A robot tool changer's wrist half needs a nose that carries four 12 mm locking balls and guides the cam inside them. From the mating face, the balls lie 11 mm down at 45, 135, 225 and 315°; their centres move between radii of 12.8 and 16.3 mm, each presses down with up to 2,000 N, and none may fall out when no tool is there. The nose enters a 38.3 mm ring and may reach 25 mm down. Inside run a 23.96 mm cam, whose top rises to 1.8 mm above the face, and a 15.9 mm rod with a 16 x 1.8 mm O-ring; the piston stops on the part at 9 mm. The housing offers a 34 mm bore, widened to 37.8 mm for the first 1.15 mm above the pocket, where a 34 x 1.5 mm O-ring seals against the part, a 59.4 mm pocket 5 mm deep, interrupted at 0 and 180° by two 22 mm wide lugs from radius 19.8 mm, and eight M3 threads on a 51 mm circle, at 54, 78, 102 and 126° and opposite. 300 a year.

Balls and cam both slide on this part under load, so it is 42CrMo4: turned, milled and hardened, with pilot and both bores ground, then blackened.

The nose is 38 mm across and 23 mm long with a 1.5 mm chamfer to find the ring. Each ball hole is 12.2 mm from inside and narrows to 11.85 mm at radius 17.65 mm. This lip stops the ball's centre at 16.7 mm, beyond its working place, so balls are loaded from the bore and can't drop out. The hole is set 0.1 mm high, so a ball level with the lip rests on its floor.

About 330 mm² remains between the holes: 8,000 / 330 = 24 MPa. A 59 mm flange, notched round the lugs, takes the eight screws, 1,000 N each, with heads sunk below the mating face. The 33.96 mm pilot centres it, and a 19 mm groove in the 16 mm rod bore holds the seal.

CAD program (build123d, mm):

```python
"""Ball collar. z = 0 is the master's mating face; the flange lies a little behind it."""

from math import cos, radians, sin
from build123d import *

MASTER_H = 36
EDGE = 0.5
ROOT = 0.5
M3_CLEAR, M3_CBORE_D, M3_CBORE_H = 3.4, 6, 3.2
COVER_H = 6
COVER_SUNK = 0.3
SPIGOT_H = 2
BUMPER_H = 1.2
COVER_Z = MASTER_H - COVER_SUNK - COVER_H
PISTON_TOP = COVER_Z - SPIGOT_H - BUMPER_H
PISTON_H = 6.5
STROKE = 11
BALL_D, BALL_PLAY, BALL_Z, BALL_COUNT, BALL_ANGLE = 12, 0.2, -11, 4, 45
COLLAR_D, COLLAR_L, COLLAR_NOSE = 38, 23, 1.5
COLLAR_BORE, COLLAR_ROOF_Z, ROD_BORE = 24, 2.5, 16
BALL_HOLE_D, BALL_LIP_D, BALL_LIP_R = BALL_D + BALL_PLAY, 11.85, 17.65
FLANGE_D, FLANGE_H, FLANGE_SUNK, FLANGE_PLAY, FLANGE_CORNER = 59, 5, 0.2, 0.2, 3.5
FLANGE_PCD = 51
FLANGE_ANGLES = (54, 78, 102, 126)
PILOT_D = 33.96
ROD_GROOVE_D, ROD_GROOVE_W, ROD_GROOVE_Z = 19, 2.4, 5.8  # O-ring 16 x 1.8
COLLAR_TOP = PISTON_TOP - PISTON_H - STROKE
LUG_W = 22
LUG_END = 37
LUG_CORNER = 3
LUG_INNER_R = 19.8
LUG_INNER_CORNER = 2
LUG_STEP_X = 26
DOWN = (Align.CENTER, Align.CENTER, Align.MAX)


def opposed(*angles):
    return [a + half for half in (0, 180) for a in angles]


def polar(r, angle, z=0):
    return r * cos(radians(angle)), r * sin(radians(angle)), z


def circle_of(r, angles, z=0, under=False):
    """Places on a circle; from under, holes are drilled upward."""
    return [Location(polar(r, a, z), (180 * under, 0, 0)) for a in angles]


def on_rim(r, angles, z):
    """Places that look radially outward."""
    return [Plane(polar(r, a, z), x_dir=(0, 0, 1), z_dir=polar(1, a)).location for a in angles]


def half_section(points):
    """Half the section of a round piece, as (radius, z)."""
    with BuildSketch(Plane.XZ) as section:
        Polygon(*points, align=None)
    return section.sketch


def rims(part, *circles):
    """The round edges of these radii and heights."""
    return [e for e in part.edges().filter_by(GeomType.CIRCLE) if any(abs(e.radius - r) + abs(e.arc_center.Z - z) < 0.001 for r, z in circles)]


def lug_outline(grow=0.0):
    with BuildSketch() as lugs:
        RectangleRounded(2 * (LUG_END + grow), LUG_W + 2 * grow, LUG_CORNER + grow)
        Circle(LUG_INNER_R - grow, mode=Mode.SUBTRACT)
        fillet([v for v in lugs.vertices() if abs(v.X) < LUG_INNER_R], LUG_INNER_CORNER + grow)
    return lugs.sketch


def flange_outline(play=0.0):
    """The collar's flange, notched for the lugs; with play, its pocket in the master."""
    lugs = lug_outline(FLANGE_PLAY - play)
    with BuildSketch() as flange:
        Circle(FLANGE_D / 2 + play)
        add(lugs, mode=Mode.SUBTRACT)
        fillet([v for v in flange.vertices() if abs(v.X) > LUG_STEP_X and abs(v.Y) < LUG_W], FLANGE_CORNER - FLANGE_PLAY + play)
    return flange.sketch


BALL_ANGLES = [BALL_ANGLE + k * 360 / BALL_COUNT for k in range(BALL_COUNT)]

r, inside, rod, pilot = COLLAR_D / 2, COLLAR_BORE / 2, ROD_BORE / 2, PILOT_D / 2
flange = flange_outline()
section = half_section([
    (inside + EDGE, -COLLAR_L), (r - COLLAR_NOSE, -COLLAR_L), (r, COLLAR_NOSE - COLLAR_L), (r, FLANGE_H), (pilot, FLANGE_H),
    (pilot, COLLAR_TOP - EDGE), (pilot - EDGE, COLLAR_TOP), (rod + EDGE, COLLAR_TOP), (rod, COLLAR_TOP - EDGE),
    (rod, COLLAR_ROOF_Z), (inside, COLLAR_ROOF_Z), (inside, EDGE - COLLAR_L)])
with BuildPart() as collar:
    with BuildSketch(Plane.XY.offset(FLANGE_SUNK)):
        add(flange)
    extrude(amount=FLANGE_H - FLANGE_SUNK)
    Hole(r - 1, FLANGE_H)
    revolve(section, Axis.Z)
    with Locations((0, 0, ROD_GROOVE_Z)):
        Cylinder(ROD_GROOVE_D / 2, ROD_GROOVE_W, mode=Mode.SUBTRACT)
    groove = [(ROD_GROOVE_D / 2, ROD_GROOVE_Z + side * ROD_GROOVE_W / 2) for side in (-1, 1)]
    fillet(rims(collar, (r, FLANGE_SUNK), (inside, COLLAR_ROOF_Z), (pilot, FLANGE_H), *groove), ROOT)
    # a loaded ball runs on the floor of its hole, in line with the lip that keeps it in
    with Locations(on_rim(BALL_LIP_R, BALL_ANGLES, BALL_Z + BALL_PLAY / 2)):
        Cylinder(BALL_HOLE_D / 2, BALL_D, align=DOWN, mode=Mode.SUBTRACT)
    with Locations(on_rim(BALL_LIP_R, BALL_ANGLES, BALL_Z)):
        Hole(BALL_LIP_D / 2, 2)
    with Locations(circle_of(FLANGE_PCD / 2, opposed(*FLANGE_ANGLES), under=True)):
        CounterBoreHole(M3_CLEAR / 2, M3_CBORE_D / 2, M3_CBORE_H, FLANGE_H)

result = collar.part
```
